On a welding robot's arm, two harness clamps hold up to nine leads side by side in a flat row. Each clamp's opening is 52 mm wide, 13 mm deep and 10 mm long, between a flat steel plate and a steel saddle. The leads are 3.5 to 7 mm thick. This piece lines one side of the opening, and a second one faces it. Together they must grip the thinnest lead as well as the thickest, without marking the jackets, while the arm's motion tugs at the row. They must stay in place when the clamp is opened. Each robot takes four, so 1,600 a year.

Steel faces would hold only the 7 mm lead and leave the thin ones loose, so the lining has to give by several millimetres. Soft foam does that.

Each pad is 6 mm thick, so two fill 12 mm of the 13 mm opening. At the 7 mm lead 6 mm remain for 12 mm of foam, which is squeezed by half. At the 3.5 mm lead 9.5 mm remain, a squeeze of a fifth, which still grips. Much thinner pads would let the small leads slip: two of 4 mm would leave a 3.5 mm lead loose.

The pad is 50 × 10 mm, the full length of the clamp and 1 mm short of the opening at each end, with 1 mm corner radii. It is cut on a steel-rule die from self-adhesive sheet, and the adhesive keeps it on its steel face when the clamp is opened.

CAD program (OpenSCAD, mm):

```openscad
// Clamp pad.

$fn = 96;

CLAMP_W = 10;
CLAMP_WINDOW = [26, 13];
CLAMP_PAD_T = 6;
CLAMP_PAD_R = 1;

// A rectangle about the origin with rounded corners.
module rounded(size, r) {
    offset(r) offset(delta = -r) square(size, center = true);
}

rotate([90, 0, 0])
    translate([0, 0, -CLAMP_PAD_T])
        linear_extrude(CLAMP_PAD_T)
            rounded([2 * (CLAMP_WINDOW[0] - 1), CLAMP_W], CLAMP_PAD_R);
```
